About 2.4 m above the floor, a pinion drives a rack on the back of an arm that moves up and down past a carriage plate; fitters and loose cables must be kept off its teeth from the front and the open side. Measured from the pinion's axis and the plate's front face, the pinion is 48 mm over its tips with teeth 11 to 29 in front of the plate, and the arm's side passes 20 mm from the axis, from 30 mm in front of the plate outward. The plate is 20 mm aluminium and can be tapped on the side away from the arm. One goes on each of 30 machines a year.

The arm itself hides one side of the pinion, so the cover only has to close the front and the side away from it. A strip of 2 mm DC01, folded twice to a Z, does that; it is laser-cut and painted.

The side wall stands 46 mm from the axis, 22 clear of the tooth tips. The front wall runs 38 mm in front of the plate, 9 clear of the teeth, and stops 16 mm from the axis, so the moving arm passes its edge with a 4 mm gap.

It is 110 long, more than twice the pinion, and covers the teeth above and below. The ends stay open, which lets grease be brushed on without taking it off. A 30 mm flange turned outward takes two M5 screws, 70 apart, where a key reaches them straight from the front. Nothing else holds the cover, so a blank flange would leave it loose: the screws pass through two holes of 5.5 mm, 19 mm out from the side wall's inner face and so 65 from the pinion's axis, one 25 below that axis and one 45 above it.

The part in build123d (millimetres):

```python
"""Pinion cover. x = 0 is the plate's front face, y = 0 the side wall's inner face, and z points up; the pinion's axis runs along x at y = 46, z = -10."""

from collections import defaultdict
from functools import cache
from build123d import *

PANEL = 2
X, Y, Z = Vector(1, 0, 0), Vector(0, 1, 0), Vector(0, 0, 1)
CUT = Mode.SUBTRACT


def at(x, y, z, up=Z, along=None):
    """A place whose z axis points along up, and whose x axis along along."""
    return Location(Plane(origin=(x, y, z), x_dir=along or (Y if abs(up.X) > 0.9 else X), z_dir=up))


def about(size, middle=0):
    return (middle - size / 2, middle + size / 2)


def size_of(span):
    return span[1] - span[0]


def pull(sketch, plane, span, mode=Mode.ADD):
    """Extrudes a flat sketch, laid on plane, over a span of the axis that is square to it."""
    axis = Vector(*(abs(v) for v in plane.z_dir))
    extrude(Pos(axis * span[0]) * plane.location * sketch, amount=size_of(span), dir=axis, mode=mode)


def turned(corners, mode=Mode.ADD):
    """Revolves (radius, z) corners about z."""
    with BuildSketch(Plane.XZ) as half:
        with BuildLine():
            Polyline(*corners, close=True)
        make_face()
    revolve(half.sketch, Axis.Z, mode=mode)


def bend_radius(t):
    return t if t <= 2 else 1.5 * t


def folded(plane, corners, t, span, r=0):
    """Bent sheet: one face follows the corners, the metal lies to their left."""
    line, r = [Vector(*c) for c in corners], r or bend_radius(t)
    ways = [(b - a).normalized() for a, b in zip(line, line[1:])]
    lefts = [Z.cross(w) for w in ways]
    other = [p + (a + b) * (t / (1 + a.dot(b))) for p, a, b in zip(line, lefts[:1] + lefts, lefts + lefts[-1:])]
    with BuildSketch() as section:
        with BuildLine():
            Polyline(*line, *other[::-1], close=True)
        make_face()
        for p, q, a, b in zip(line[1:], other[1:], ways, ways[1:]):
            outer, inner = (p, q) if a.cross(b).Z > 0 else (q, p)
            fillet(section.vertices().sort_by_distance(inner)[0], r)
            fillet(section.vertices().sort_by_distance(outer)[0], r + t)
    pull(section.sketch, plane, span)


HOLES = defaultdict(list)


def pilot_depth(hole):
    return hole.depth + (0 if hole.through else 2.5 * hole.pitch)


@cache
def cutter(hole):
    """The room that a hole takes, along z from its mouth."""
    r, mouth = hole.d / 2, [(hole.d / 2, 0)]
    if hole.head:
        mouth = [(hole.head / 2, 0)] + ([(hole.head / 2, hole.sunk), (r, hole.sunk)] if hole.sunk else [(r, hole.head / 2 - r)])
    floor = [(r, hole.depth), (0, hole.depth)]
    if hole.kind == "tap" and not hole.through:
        mouth = [(r, -0.01)]
        floor[1:] = [(r - hole.pitch / 2, hole.depth), (r - hole.pitch / 2, pilot_depth(hole)), (0, pilot_depth(hole))]
    with BuildPart() as room:
        turned([(0, mouth[0][1])] + mouth + floor)
    return room.solid()


def drill(piece):
    """Cuts the piece's listed holes: plain, counterbored, countersunk, reamed and tapped."""
    if HOLES[piece]:
        add([at(*hole.at, up=Vector(hole.along)) * cutter(hole._replace(at=None, along=None)) for hole in HOLES[piece]], mode=CUT)


with BuildPart() as part:
    folded(Plane.XY, [(0, -30), (0, 0), (38, 0), (38, 62)][::-1], PANEL, about(110))
    drill("Pinion cover")
    with BuildSketch(Plane.YZ):  # the flange's holes for two M5 screws
        with Locations((-19, -35), (-19, 35)):
            Circle(5.5 / 2)
    extrude(amount=PANEL, mode=CUT)

result = part.part
```
